Carries the steered drive wheel of a 790 kg hospital vehicle. Datum: steering axis, x across.

- Load: 4 kN upward through a slewing ring below; in a stop, 300 N m of tilt.
- Ring: fixed race 196 mm outside, 150 mm bore, eight M8 threads on 172 mm, the first at 22.5°. Cables rise through the bore and wind in a flat spiral close above this part.
- Two welded ledges below hold it: M10 threads at (±238, ±90), 6 mm dowels at (±238, 0). Their distance varies by about 1 mm.
- It is lowered between frame lips 510 mm apart.
- Steering motor's mount, below: M8 threads at x = -176 and -140, y = ±44; dowels at (-158, ±44).
- Angle encoder, above: 20 mm pilot at (150, 0), M4 screws at y = ±23.
- Both their pinions mesh with the ring at 150 mm centres.
- Two M12 × 1 proximity switches at radius 150 mm, at 24.5° and 35.5°.
- 120 a year.

One flat plate can hold ring, motor and encoder, so it also sets both gear centres. It is laser cut from 12 mm S235, 506 × 250 mm, which leaves 2 mm a side between the lips.

The weakest section runs across the 140 mm bore. There the moment is 2,000 N × 183 mm = 366 N m on about 1,970 mm³, or 186 MPa for the plate alone, against a yield point of 235 MPa. The ring's race stiffens it; a stop's tilt and added load need a load test.

A laser edge is too coarse for gear centres. The ring's recess (196.05 mm, 2 mm deep), the encoder's pilot and the dowel holes are therefore milled in one holding.

One ledge dowel has a round hole. The other has a slot 3 mm longer than it is wide, along x, which takes up the ledges' spread without losing the angle. For the M10 screws, 11 mm holes give only 0.5 mm each way, which a spread of 1 mm uses up. The two at x = -238, beside the slot, are therefore 12 mm and give 1 mm each way; the screws' 16 mm heads still cover them when off centre by that much.

The screws of ring and motor mount are countersunk from above, so no head chafes the cable spiral. The switches screw straight into the plate.

The part in CadQuery (millimetres):

```python
"""Drive bridge. The ring's pilot, the encoder's pilot and the steering mount's dowels set both centre distances, and are cut in one holding."""

import math
import cadquery as cq

PLATE_T = 12
RING_BORE = 150
RACE_D = 196
INNER_PCD = 172
RING_PILOT = (RACE_D + 0.05, 2)  # centres the ring in the bridge
BRIDGE_SIZE = (506, 250)
BRIDGE_BOLT_X, BRIDGE_BOLT_Y = 238, 90
DOWEL_SLIDING = 6.02
DOWEL_SLOT = 3
BRIDGE_WIDE_HOLE = 12  # for the M10 screws beside the slot, as the ledges' distance varies
RING_MODULE = 2
RING_TEETH = 125
STEER_TEETH = 25
STEER_X = RING_MODULE * (RING_TEETH + STEER_TEETH) / 2
MOUNT_BOLTS = [(x, y) for x in (-26, 10) for y in (-44, 44)]
FLAG_ANGLE = 30
FLAG_R = 150
FLAG_SWITCHES = (FLAG_ANGLE - 5.5, FLAG_ANGLE + 5.5)  # a flag below the plate turns with the wheel: both switches see it up to 4 degrees of steering, and one of them up to 15
ANGLE_PCD, ANGLE_PILOT = 46, 20
CLEAR = {3: 3.4, 4: 4.5, 5: 5.5, 6: 6.6, 8: 9, 10: 11}  # ISO 273


def polar(r, angle, centre=(0, 0)):
    return (centre[0] + r * math.cos(math.radians(angle)), centre[1] + r * math.sin(math.radians(angle)))


def circle_of(pcd, count, start=0, centre=(0, 0)):
    return [polar(pcd / 2, start + 360 * k / count, centre) for k in range(count)]


def shifted(points, by):
    return [(x + by[0], y + by[1]) for x, y in points]


INNER_BOLTS = circle_of(INNER_PCD, 8, 22.5)
ANGLE_SCREWS = circle_of(ANGLE_PCD, 2, 90)
BRIDGE_BOLTS = [(x, y) for x in (-BRIDGE_BOLT_X, BRIDGE_BOLT_X) for y in (-BRIDGE_BOLT_Y, BRIDGE_BOLT_Y)]
BRIDGE_DOWELS, MOUNT_DOWELS = [(BRIDGE_BOLT_X, 0), (-BRIDGE_BOLT_X, 0)], [(-8, -44), (-8, 44)]


def bridge_blank():
    return (
        cq.Workplane("XY")
        .rect(*BRIDGE_SIZE)
        .extrude(PLATE_T)
        .edges("|Z")
        .fillet(12)
        .faces(">Z")
        .workplane(origin=(0, 0, PLATE_T))
        .hole(RING_BORE - 10)
        .pushPoints([p for p in BRIDGE_BOLTS if p[0] > 0])
        .hole(CLEAR[10])
        .pushPoints([p for p in BRIDGE_BOLTS if p[0] < 0])
        .hole(BRIDGE_WIDE_HOLE)
        .pushPoints(INNER_BOLTS + shifted(MOUNT_BOLTS, (-STEER_X, 0)))
        .cskHole(CLEAR[8], 2 * 1.12 * 8, 90)  # ISO 10642 heads
        .pushPoints(shifted(ANGLE_SCREWS, (STEER_X, 0)))
        .hole(4)
        .pushPoints([polar(FLAG_R, angle) for angle in FLAG_SWITCHES])
        .hole(12)  # M12 x 1, for the steering switches
    )


bridge = (
    bridge_blank()
    .cut(cq.Workplane("XY").circle(RING_PILOT[0] / 2).extrude(RING_PILOT[1]))
    # a lead-in at the pilot's mouth
    .faces("<Z")
    .edges(cq.selectors.RadiusNthSelector(-1))
    .chamfer(0.4)
    .pushPoints([(STEER_X, 0)])
    .hole(ANGLE_PILOT)
    .pushPoints(BRIDGE_DOWELS[:1] + shifted(MOUNT_DOWELS, (-STEER_X, 0)))
    .hole(DOWEL_SLIDING)
    .pushPoints(BRIDGE_DOWELS[1:])
    .slot2D(DOWEL_SLOT + DOWEL_SLIDING, DOWEL_SLIDING)
    .cutThruAll()
)

result = bridge
```
